Please design the end wall of a battery tray; both ends are to be alike. Heights are from the tray's underside, widths from its middle.

- Side walls: 4 thick, 580 high, outer faces at ±106. The bottom is 4 thick.
- Cells: tops at 574. The end cells' live poles, 24 thick, rise to 598 at ±65, 36 behind the end wall's inner face.
- Bay: 216 wide, with its ceiling at 631. One upper corner of its doorway is rounded to 20.
- Latch: a bevelled 12 mm bolt at 47 to one side of the middle. The tray lifts it on the way in; it then drops to 615 behind the end wall and must hold there.

In the truck the battery rolls. In the charging room it hangs from a hoist by hooks in its two ends, which need openings of at least 25. It weighs 235 kg, and two hooks may have to carry it all. Some acid mist. 300 a year.

One flat piece can close the tray, carry the hooks and face the latch, so the end is laser-cut from 4 mm S235 and welded to sides and bottom. The welded tray gets an acid-resistant paint.

It is 212 wide, flush with the sides, and 627 high. That leaves 4 mm under the ceiling and gives the latch 12 mm of steel to hold.

Two 28 mm eyes lie at ±55 with their centres at 597. Their lower edges, at 583, clear both the cells and the side walls, so a hook passes the wall freely. But the live poles stand 36 behind the eyes: bare hooks that touch them at both ends short the battery through the tray. The hooks must be insulated. Above them a strip of 16 remains. The bolt reaches down only 12, so it can't drop into an eye although it stands right above one.

With the battery on two hooks that pull straight up, each eye takes 1.15 kN. Shearing through 2 x 16 x 4 mm², that is 9 MPa. The hooks must hang from a lifting beam: chains that slope at 45 degrees to a single hook would also pull each eye inward with 1.15 kN, and bend the wall where it stands free above the sides. The top corners are rounded to 15, which clears the doorway's corner by 1.8; square ones would hit it.

The part in FreeCAD (millimetres):

```python
"""Tray end, drawn lying: x from its middle, y up from the tray's underside, z through its thickness."""

import FreeCAD as App
import Part
from FreeCAD import Vector

TRAY_W = 212
TRAY_H = 627
TRAY_T = 4
Z = Vector(0, 0, 1)
SIDES = (-1, 1)


def bore(shape, d, spots, way, depth):
    """Cut a cylinder from each spot along way."""
    return shape.cut([Part.makeCylinder(d / 2, depth, spot, way) for spot in spots])


part = Part.makeBox(TRAY_W, TRAY_H, TRAY_T, Vector(-TRAY_W / 2, 0, 0))
top_corners = [
    e for e in part.Edges
    if abs(e.CenterOfMass.y - TRAY_H) < 0.01 and abs(e.CenterOfMass.x) > 1
]
part = part.makeFillet(15, top_corners)
part = bore(part, 28, [Vector(side * 55, TRAY_H - 30, 0) for side in SIDES], Z, TRAY_T)  # lifting eyes

result = part
Part.show(result)
```
